Motor torque enters a harmonic reducer through this shaft, which also bends the flexible bearing oval. Datum: the output face, z = 0, inward positive.
- Host: 8 h6 end from z = -13, 3 x 3 parallel key, M2 end thread.
- Seal lip for 13 mm, within z = 0 to 5.
- Ball bearings: 15 x 24 x 5 from z = 6.5; 8 x 16 x 5 from z = 31.8. Both are pressed on.
- Flexible bearing: bore 28.5, z = 23.9 to 29.9, play 0.02. Lift it 0.19 mm at two opposite places, let it in equally between; stop it in front.
- Washer, bore 17.2, z = 22.3 to 23.1, with circlip 17 x 1 before it.
- 0.48 N m rated, 2.2 peak; 7,300 rpm; 180 N thrust either way.
- Room: 39.6 mm bore around the flexible bearing's front; rear cover from z = 31.5.
- 1,500 a year, greased inside.

Seats, shoulders and cam must share one axis, so shaft and cam are one piece of 42CrMo4, turned from bar already tempered to 38 HRC. Only the seal's track is hardened afterwards, so little warps. At 7,300 rpm the lip rubs at π × 0.013 × 7,300 / 60 = 5.0 m/s, and above 4 m/s seal makers ask for 55 HRC; at 38 HRC the lip would wear a groove and let grease out. So the 13 mm collar is induction-hardened to at least 55 HRC from z = 0 to 5, after turning and before grinding, which trues up what has warped and leaves the hard layer at least 0.5 mm deep. The bar is ordered with at least 0.40% carbon, as leaner 42CrMo4 may fall short of 55 HRC.

The journals are ground between centres, with 1 mm run-outs for the wheel. The oval is milled after that, true to the ground journals. It measures 28.90 x 28.14 mm: a 28.52 mm circle bent by 0.19 each way. The extra 0.02 takes up the bearing's play and grips it against rearward thrust. A 30.5 mm lip takes the forward thrust.

The 17 mm body behind the front bearing and a 10 mm shoulder at the rear one pass the 180 N to the bearings.

At 2.2 N m, the 6.2 mm left under the 1.8 mm keyway sees about 16 × 2,200 / (π × 6.2³) = 47 MPa, which is low for this steel. The keyway is open at the tip, so the key slides in. The front centre hole is drilled out and tapped M2 only after grinding.

CAD program (CadQuery, mm):

```python
"""Input shaft. Shaft and oval cam in one piece; z = 0 lies in the output face, keyway and long axis point along x."""

import cadquery as cq

LEAD_IN = 0.3  # chamfer at the mouth of a seat
WAVE = 0.19
CROSS_W = 17
SHAFT_SEAL = (13, 22, 5)
FRONT_BEARING = (15, 24, 5)
REAR_BEARING = (8, 16, 5)
WAVE_BORE = 28.5
WAVE_W = 6
WAVE_PLAY = 0.02  # across the diameter, as sold; a quarter of it lies in each track
FRONT_PLATE = 4.5
WEB_T = 1.5
BRIM_T = 2.5
RING_W = 6.5
MOUTH_ROOM = 1
END_D, END_OUT, END_CHAMFER = 8, 13, 0.2
KEYWAY_W, KEYWAY_DEPTH, KEYWAY_L = 3, 1.8, 9
END_THREAD, END_PITCH, END_THREAD_L, END_DRILL_L = 2, 0.4, 5, 6.5
NECK_D, NECK_L, NECK_FILLET = 7.4, 2.4, 0.6
COLLAR_OUT, COLLAR_ROUND = 0.8, 0.6  # the seal's track, z = 0 to 5, is induction-hardened to at least 55 HRC before grinding
BODY_D, REAR_SHOULDER_D = 17, 10
RELIEF_W, RELIEF_DEPTH = 1, 0.2  # wheel run-out at the ground shoulders
CAM_SETBACK, CAM_LIP_D, CAM_LIP_T, CAM_FILLET = 0.6, WAVE_BORE + 2, 0.8, 0.5
CENTRE_D, CENTRE_ANGLE, CENTRE_PILOT_D, CENTRE_PILOT_L = 2.12, 60, 1, 2.5
SEAT_TIGHT = 0.006  # k5 under the ball bearings, against creep; shoulders take their thrust
CAM_TIGHT = WAVE_PLAY  # stretches the inner ring by the bearing's play, and holds 650 N (320 N at the loosest)
GUARD_T = 0.8
CLIP_GROOVE_D = 16.2
CLIP_GROOVE_W = 1.1
CROSS_Z = FRONT_PLATE + BRIM_T
RING_Z = CROSS_Z + CROSS_W
REAR_Z = RING_Z + RING_W
FRONT_BEARING_Z = SHAFT_SEAL[2] + WEB_T
NECK_Z = -COLLAR_OUT - NECK_L
STEP_Z = FRONT_BEARING_Z - LEAD_IN
BODY_Z = FRONT_BEARING_Z + FRONT_BEARING[2]
CAM_END = REAR_Z - CAM_SETBACK
CAM_Z = CAM_END - WAVE_W
LIP_Z = CAM_Z - CAM_LIP_T
GUARD_Z = LIP_Z - GUARD_T
REAR_BEARING_Z = REAR_Z + MOUTH_ROOM + LEAD_IN
SHAFT_END = REAR_BEARING_Z + REAR_BEARING[2]


def band(bore, outside, start, end):
    """A plain ring."""
    return cq.Workplane("XY", origin=(0, 0, start)).circle(outside / 2).circle(bore / 2).extrude(end - start)


def rims(piece, *places):
    """A piece's round edges about the axis, each given as (diameter, z)."""
    return piece.edges("%CIRCLE").filter(
        lambda e: any(abs(2 * e.radius() - d) < 1e-3 and (e.Center() - cq.Vector(0, 0, z)).Length < 1e-3 for d, z in places)
    )


def oval(diameter):
    """Half axes of a circle as the cam bends it; the long axis lies along x."""
    return diameter / 2 + WAVE, diameter / 2 - WAVE


collar, front, rear = SHAFT_SEAL[0], FRONT_BEARING[0] + SEAT_TIGHT, REAR_BEARING[0] + SEAT_TIGHT
corners = [  # (diameter, z)
    (0, -END_OUT), (END_D, -END_OUT), (END_D, NECK_Z), (NECK_D, NECK_Z + END_D - NECK_D), (NECK_D, -COLLAR_OUT),
    (collar, -COLLAR_OUT), (collar, STEP_Z), (front, STEP_Z), (front, BODY_Z), (BODY_D, BODY_Z),
    (BODY_D, LIP_Z), (CAM_LIP_D, LIP_Z), (CAM_LIP_D, CAM_Z), (BODY_D, CAM_Z), (BODY_D, CAM_END), (REAR_SHOULDER_D, CAM_END),
    (REAR_SHOULDER_D, REAR_BEARING_Z), (rear, REAR_BEARING_Z), (rear, SHAFT_END), (0, SHAFT_END),
]
shaft = cq.Workplane("XZ").polyline([(d / 2, z) for d, z in corners]).close().revolve(360, (0, 0, 0), (0, 1, 0))
shaft = rims(shaft, (NECK_D, -COLLAR_OUT)).fillet(NECK_FILLET)
shaft = rims(shaft, (collar, -COLLAR_OUT)).fillet(COLLAR_ROUND)
shaft = rims(shaft, (REAR_SHOULDER_D, CAM_END)).fillet(CAM_FILLET)
shaft = rims(shaft, (END_D, -END_OUT)).chamfer(END_CHAMFER)
shaft = rims(shaft, (front, STEP_Z), (BODY_D, BODY_Z), (rear, SHAFT_END)).chamfer(LEAD_IN)

cam = (
    cq.Workplane("XY", origin=(0, 0, CAM_Z))
    .ellipse(*oval(WAVE_BORE + CAM_TIGHT))
    .extrude(WAVE_W)
    .faces(">Z").edges().chamfer(LEAD_IN)
)
shaft = shaft.union(cam)

for seat, start in ((collar, STEP_Z - RELIEF_W), (FRONT_BEARING[0], BODY_Z - RELIEF_W), (REAR_BEARING[0], REAR_BEARING_Z)):
    shaft = shaft.cut(band(seat - 2 * RELIEF_DEPTH, CAM_LIP_D, start, start + RELIEF_W))
shaft = shaft.cut(band(CLIP_GROOVE_D, CAM_LIP_D, GUARD_Z - CLIP_GROOVE_W, GUARD_Z))

keyway = (
    cq.Workplane(cq.Plane(origin=(END_D / 2, 0, -END_OUT), xDir=(0, 0, 1), normal=(1, 0, 0)))
    .slot2D(2 * KEYWAY_L, KEYWAY_W)
    .extrude(-KEYWAY_DEPTH)
)
shaft = shaft.cut(keyway)

for end in (">Z", "<Z"):
    shaft = (
        shaft.faces(end).workplane(origin=(0, 0, 0))
        .cskHole(CENTRE_PILOT_D, CENTRE_D, CENTRE_ANGLE, depth=CENTRE_PILOT_L)
    )
shaft = shaft.faces("<Z").workplane(origin=(0, 0, 0)).hole(END_THREAD, END_THREAD_L)
shaft = shaft.faces("<Z").workplane(origin=(0, 0, 0)).hole(END_THREAD - END_PITCH, END_DRILL_L)

result = shaft
```
